Four of these pull a cylinder's head plate towards its bearing housing, with the barrel held between. Taking the housing's seat face as datum, an M8 thread goes 21 mm deep into aluminium behind it. The M8 nut bears on the head plate 245 mm ahead, after an 8.5 mm hole, and lies in a pocket 8 mm deep that nothing may stand out of. The worst load is a run into the end stop, 4,900 N shared by the four. They are put in from the front with the barrel already in place, and can only be turned from their front ends. The air is dusty, and 1,200 are needed a year.

The stop asks 4,900 / 4 = 1,225 N of each rod, or 33 MPa on an M8 thread's 36.6 mm². The nut must pull harder than that, or the joint opens. Tightened to 10 N m, it pulls with about 10 / (0.2 × 0.008) = 6,250 N. Even with all of the stop's load on top, that makes 7,475 N or 204 MPa, and C45 yields at about 340 MPa when normalised. Plain 8 mm bright bar in C45 is ample and needs turning only at its ends.

The room for it adds up from the neighbours: 19 mm in the housing, 245 to the nut's seat and 8 in the pocket, 272 in all, flush with the head plate. Flush leaves nothing for tolerances: a 272 mm rod that is 0.3 mm too long, or stops 0.3 mm early on its thread, stands out of the pocket by as much. The rod is 271 mm long, so it ends 1 mm below the face and still 0.2 mm past the 6.8 mm high nut. The rear thread is 19 mm long in a 21 mm tapping. The rod therefore runs home on the end of its own thread and stays put while the nut is tightened.

To drive it there, the front end has a 4 mm hexagon socket, broached over a 4.1 mm pilot hole. That needs no flats on the bar and no room beside it. The front thread is 30 mm long.

The model, in build123d:

```python
"""Tie rod. z = 0 is its rear end, 19 mm behind the housing's seat face, and z runs to the front."""

from build123d import *

TIE_D = 8
TIE_L = 271  # ends 1 mm below the head plate's face
TIE_KEY, TIE_SOCKET, TIE_PILOT_D, TIE_PILOT_L = 4, 4, 4.1, 5.5  # hexagon socket in the front end
UP = (Align.CENTER, Align.CENTER, Align.MIN)
DOWN = (Align.CENTER, Align.CENTER, Align.MAX)


def facing(points, z, way=1):
    """Planes at the points of the face at z, which looks along way."""
    return [Plane((x, y, z), z_dir=(0, 0, way)) for x, y in points]


def drill(planes, d, depth, mouth=0):
    """Holes that go into the planes, with a 45 degree lead-in of mouth."""
    with BuildPart(mode=Mode.PRIVATE) as tool:
        with Locations(*planes):
            Cylinder(d / 2, depth, align=DOWN)
            if mouth:
                Cone(d / 2, d / 2 + mouth, mouth, align=DOWN)
    add(tool.part, mode=Mode.SUBTRACT)


def rims(part, *places):
    """The circular edges about z with these (diameter, z)."""
    return [e for e in part.edges().filter_by(GeomType.CIRCLE) for d, z in places
            if abs(e.radius - d / 2) < 1e-3 and (e.arc_center - Vector(0, 0, z)).length < 1e-3]


def socket(af, top, depth):
    with BuildSketch(Plane.XY.offset(top), mode=Mode.PRIVATE) as s:
        RegularPolygon(af / 2, 6, major_radius=False)
    extrude(s.sketch, -depth, mode=Mode.SUBTRACT)


with BuildPart() as p:
    Cylinder(TIE_D / 2, TIE_L, align=UP)
    chamfer(rims(p, (TIE_D, 0), (TIE_D, TIE_L)), 0.8)
    drill(facing([(0, 0)], TIE_L), TIE_PILOT_D, TIE_PILOT_L)
    socket(TIE_KEY, TIE_L, TIE_SOCKET)

result = p.part
```
